- First-stage gear of a robot reducer: a central motor pinion drives three of them at half its speed.
- Pinion: 16 teeth, module 1.75, 20 degrees, profile shift +0.5, at 42 mm centres.
- Datum: the gear's axis and its lower seat.
- Shaft end: ten-tooth external spline, 15 mm across, module 1.25, 30 degrees. One tooth, 162 degrees anticlockwise from the upper eccentric as seen from above, is cut to a flat 6.9 mm from the axis. The gear slides on from above.
- Circlips, 1 mm thick, hold the hub between 0 and 5.5 mm.
- The gear must always sit at the same angle to the shaft's eccentric, as three shafts run in phase.
- Room: a pocket 69 mm across, from 1 mm below the seat to 16.5 above.
- Torque: 6.5 N m rated, 32 N m in a stop; both directions. Play counts as backlash.
- 18,000 a year, in grease.

Half speed from 16 teeth means 32. A shift of -0.5 balances the pinion's +0.5 and keeps the centres at 42 mm. The gear comes out at 57.75 mm over the tips, well inside the pocket.

In a stop the tooth load is 32 / 0.028 = 1,140 N, reversing, so the teeth are carburised 16MnCr5. The blank is turned from bar and the spline broached. The teeth are then hobbed on that spline, so both share one axis.

The rim is 7 mm wide, but the hub only 5.5. The upper circlip lies in the recess, below the gear's top face. Spline play is 0.02 mm along the pitch circle, enough to slide on; gears are graded by their spline after hardening. One space is shallow to match the flattened tooth, so the gear fits at one angle only. The hob is timed from that space, to put a tooth in line with the upper eccentric on every gear; with teeth at chance angles, the three would not mesh with one pinion. A 1 mm lead-in on the lower side starts it on the shaft.

The model, in FreeCAD:

```python
"""Spur gear. A tooth points along +x, like the upper eccentric; the shallow space for the master tooth keeps it so."""

import math
import FreeCAD as App
import Part
from FreeCAD import Vector

EDGE, LEAD_IN, MOUTH = 0.5, 1, 0.2  # chamfers: edges, the bore's lower end; then how far the spline's flanks are drawn past its tips
SPLINE_PLAY = 0.02  # along the pitch circle
MODULE, TEETH, SHIFT, BACKLASH, PRESSURE_ANGLE = 1.75, 32, -0.5, 0.08, 20
GEAR_D = MODULE * (TEETH + 2 + 2 * SHIFT)
GEAR_W = 7
GEAR_BEVEL = (4, 1)
ROOT_FILLET, ROOT_LAND = 0.7, 0.7
HUB_W, HUB_D, HUB_MOUTH = 5.5, 26, 29
SPLINE_D, SPLINE_TEETH, SPLINE_MODULE = 15, 10, 1.25
SPLINE_ANGLE, SPLINE_SHIFT = 30, 0.45  # involute flanks of DIN 5480 15 x 1.25 x 10
SPLINE_FORM_D = 12.6  # inside it the root of the shaft's spline is one arc, as the shaft's gaps are end milled
SPLINE_BORE, SPLINE_TIP_GAP = 12.7, 0.1
MASTER_AT, MASTER_R = 4.5 * 360 / SPLINE_TEETH, 6.9  # one tooth, under the circlip's eye, is cut down to a flat: a gear goes on one way only

ORIGIN, UP = Vector(0, 0, 0), Vector(0, 0, 1)


def polar(r, degrees):
    return Vector(r * math.cos(math.radians(degrees)), r * math.sin(math.radians(degrees)), 0)


def chamfered(corners):
    """The outline through corners (r, z); a third number chamfers that corner."""
    points = []
    for k, (r, z, *size) in enumerate(corners):
        corner = Vector(r, 0, z)
        if size:
            for end in (corners[k - 1], corners[(k + 1) % len(corners)]):
                way = Vector(end[0], 0, end[1]) - corner
                points.append(corner + way * (size[0] / way.Length))
        else:
            points.append(corner)
    return points


def turned(corners):
    """A turned shape about z, from half its section."""
    points = chamfered(corners)
    section = Part.Face(Part.makePolygon(points + points[:1]))
    return section.revolve(ORIGIN, UP, 360)


def involute(module, teeth, shift, angle, backlash, low, high):
    """Points on the upper flank of a tooth gap that lies toward +x, from the radius low (or the base circle) to high."""
    alpha = math.radians(angle)
    base = module * teeth / 2 * math.cos(alpha)
    tooth = (math.pi / 2 + 2 * shift * math.tan(alpha) - backlash / module) / teeth + math.tan(alpha) - alpha
    first, last = (math.acos(min(base / r, 1)) for r in (low, high))
    rolls = [first + (last - first) * k / 6 for k in range(7)]
    return [polar(base / math.cos(a), 180 / teeth - math.degrees(tooth - math.tan(a) + a)) for a in rolls]


def below(point):
    """The point's mirror image across the x axis."""
    return Vector(point.x, -point.y, 0)


def line(start, end):
    return Part.LineSegment(start, end).toShape()


def curve(points):
    spline = Part.BSplineCurve()
    spline.interpolate(points)
    return spline.toShape()


def around(shape, count, start_angle=0):
    return [shape.rotated(ORIGIN, UP, start_angle + k * 360 / count) for k in range(count)]


def tooth_gaps():
    """The gaps between a spur gear's involute teeth; a tooth points along +x."""
    root = GEAR_D / 2 - 2.25 * MODULE
    flank = involute(MODULE, TEETH, SHIFT, PRESSURE_ANGLE, BACKLASH, root, GEAR_D / 2 + EDGE)
    side = Vector(root + ROOT_FILLET, ROOT_FILLET + ROOT_LAND / 2, 0)
    middle = Vector(root + ROOT_FILLET, ROOT_LAND / 2, 0) + polar(ROOT_FILLET, 135)
    land = Vector(root, ROOT_LAND / 2, 0)
    gap = Part.Face(Part.Wire([
        curve(flank),
        line(flank[0], side),
        Part.Arc(side, middle, land).toShape(),
        line(land, below(land)),
        Part.Arc(below(land), below(middle), below(side)).toShape(),
        line(below(side), below(flank[0])),
        curve([below(p) for p in flank]),
        line(below(flank[-1]), flank[-1]),
    ]))
    return around(gap.extrude(UP * GEAR_W), TEETH, 180 / TEETH)


def spline_gap(play=0):
    """One gap of the crankshaft's spline, toward +x; less its play, it is a tooth of the gear's bore."""
    flank = involute(SPLINE_MODULE, SPLINE_TEETH, SPLINE_SHIFT, SPLINE_ANGLE, -play, SPLINE_FORM_D / 2, SPLINE_D / 2 + MOUTH)
    top = flank[-1]
    outer = top + Vector(EDGE, 0, 0)
    gap = Part.Face(Part.Wire([
        curve(flank),
        line(top, outer),
        line(outer, below(outer)),
        line(below(outer), below(top)),
        curve([below(p) for p in flank]),
        line(below(flank[0]), flank[0]),  # the root is inside the gear's bore, so a straight line will do
    ]))
    return gap.extrude(UP * GEAR_W)


def master_flat(gap=0):
    """What lies beyond the flat of the master tooth."""
    width = math.pi * SPLINE_MODULE
    flat = Part.makeBox(SPLINE_MODULE, width, GEAR_W, Vector(MASTER_R + gap, -width / 2, 0))
    return flat.rotated(ORIGIN, UP, MASTER_AT)


def spline_bore():
    tooth, master = spline_gap(SPLINE_PLAY), master_flat(SPLINE_TIP_GAP)
    bore = Part.makeCylinder(SPLINE_D / 2 + SPLINE_TIP_GAP, GEAR_W)
    return bore.cut(around(tooth, SPLINE_TEETH)).cut(master)


GEAR_SECTION = [
    (SPLINE_BORE / 2, 0, LEAD_IN), (GEAR_D / 2, 0, EDGE), (GEAR_D / 2, GEAR_W - GEAR_BEVEL[1]), (GEAR_D / 2 - GEAR_BEVEL[0], GEAR_W),
    (HUB_MOUTH / 2, GEAR_W), (HUB_D / 2, HUB_W), (SPLINE_BORE / 2, HUB_W)]

# turned so that the seam of the round faces falls into a gap, both outside and in the bore
gear = turned(GEAR_SECTION).rotated(ORIGIN, UP, 180 / SPLINE_TEETH)
gear = gear.cut(tooth_gaps())
gear = gear.cut(spline_bore())

result = gear
Part.show(result)
```
